An actuator turns a valve disc through this shaft. All heights are from the pipe's axis.

- Disc hub: blind 35 mm bore, floor at 99 mm, mouth at 145.5 mm.
- Taper pin across the hub, square to the disc's face, at 127 mm: 12 mm at its small end, 1:50, 60 mm long; the seat is cut with the shaft in place.
- Rubber with a 33.5 mm hole, from the hub to 160 mm.
- Plain bearings, 35 mm bore, at 162 to 192 mm and 212 to 242 mm.
- O-ring, 35 mm inside, at 254.5 mm, slid on from above.
- Actuator face at 270 mm. Its socket, up to 50 mm deep, will be made to suit your drive end.

The disc pushes sideways with 39 kN and bows, which tilts the shaft in the lower bearing. Torque reaches 500 Nm. The fitter must see from above how the disc lies. Wet service; 1,500 a year.

The side load sets the strength. From hub mouth to bearing middle is 31.5 mm, so the moment is 1,230 Nm and the stress 293 MPa. With the upper bearing's reaction I estimate up to 330 MPa, and more at the pin hole's edge. I choose 17-4PH bar with 860 MPa proof stress, turned and then ground on the journal.

The journal is 34.96 mm. It is straight except in the lower half of the first bearing, where it curves away by 0.12 mm so that the tilted shaft does not load the bearing's edge. A 3 mm lead-in at the inner end opens the tight rubber.

The drive end is a 24 mm square, 45 mm high, with 174 MPa of shear at 500 Nm. Its corners are turned to 31 mm and a 6 mm cone follows, so the O-ring slides on uncut. A groove across the end lies along the disc. There is also an 8 mm cross hole for a lever's screw.

The model, in build123d:

```python
"""Drive shaft. Z runs up from its inner end, 100 mm above the pipe's axis; the disc lies along X."""

from build123d import *

TOP = 270
SQUARE, SQUARE_H, CORNERS_D, RUN_OUT = 24, 45, 31, 3
CONE_L = 6  # under the square; it leads the O-ring onto the journal
CROSS_D, CROSS_DOWN = 8, 10  # hole for a lever's screw
MARK_W, MARK_DEPTH = 3, 1  # groove that lies along the disc
SHAFT_D, CHAMFER = 35, 0.5
SHAFT_PLAY, SHAFT_END, LEAD_IN = 0.04, 100, (3, 1)  # journals f7
BARREL_L, BARREL_DROP = 16, 0.12  # the journal curves away from the first bearing's lower edge, since the shut disc bows
PIN_AT = 127
PIN_D = 12
PIN_L = 60
PIN_TAPER = 1 / 50
BEARING_L = 30
BEARING_AT = 162
JOURNAL_D = SHAFT_D - SHAFT_PLAY
SHAFT_L = TOP + SQUARE_H - SHAFT_END
BARREL_AT = BEARING_AT + BEARING_L / 2 - SHAFT_END  # its crest, from a shaft's inner end
DOWN = (Align.CENTER, Align.CENTER, Align.MAX)


def pin_radius(along):
    """Radius of the pin's seat at a distance from the shaft's axis."""
    return (PIN_D + PIN_TAPER * (along + PIN_L / 2)) / 2


def barrel(share):
    """Radius and length along a shaft on its barrelled journal: -1 is the end toward the disc, 0 the crest."""
    return JOURNAL_D / 2 - BARREL_DROP * share**2, BARREL_AT + BARREL_L * share


r, foot, (lead, rise) = JOURNAL_D / 2, SHAFT_L - SQUARE_H, LEAD_IN
with BuildPart() as shaft:
    with BuildSketch(Plane.XZ):
        with BuildLine():
            ease = ThreePointArc(barrel(-1), barrel(-0.5), barrel(0))
            Polyline(ease @ 1, (r, foot - CONE_L), (CORNERS_D / 2, foot), (CORNERS_D / 2, SHAFT_L), (0, SHAFT_L),
                     (0, 0), (r - rise, 0), (r, lead), (r, BARREL_AT - BARREL_L - CHAMFER), ease @ 0)
        make_face()
    revolve(axis=Axis.Z)
    chamfer(shaft.edges().sort_by(Axis.Z)[-1], 2 * CHAMFER)
    with BuildSketch(Plane.XZ, Plane.YZ):
        with Locations((0, SHAFT_L)), GridLocations(SQUARE + SHAFT_D, 0, 2, 1):
            RectangleRounded(SHAFT_D, 2 * (SQUARE_H + RUN_OUT), RUN_OUT)
    extrude(amount=SHAFT_D, both=True, mode=Mode.SUBTRACT)  # four flats
    with Locations((0, 0, SHAFT_L)):
        Box(SHAFT_D, MARK_W, MARK_DEPTH, align=DOWN, mode=Mode.SUBTRACT)
    with Locations(Plane.XZ):
        with Locations((0, SHAFT_L - CROSS_DOWN)):
            Hole(CROSS_D / 2)
        with Locations((0, PIN_AT - SHAFT_END)):
            Cone(pin_radius(-PIN_L / 2), pin_radius(PIN_L / 2), PIN_L, mode=Mode.SUBTRACT)

result = shaft.part
```
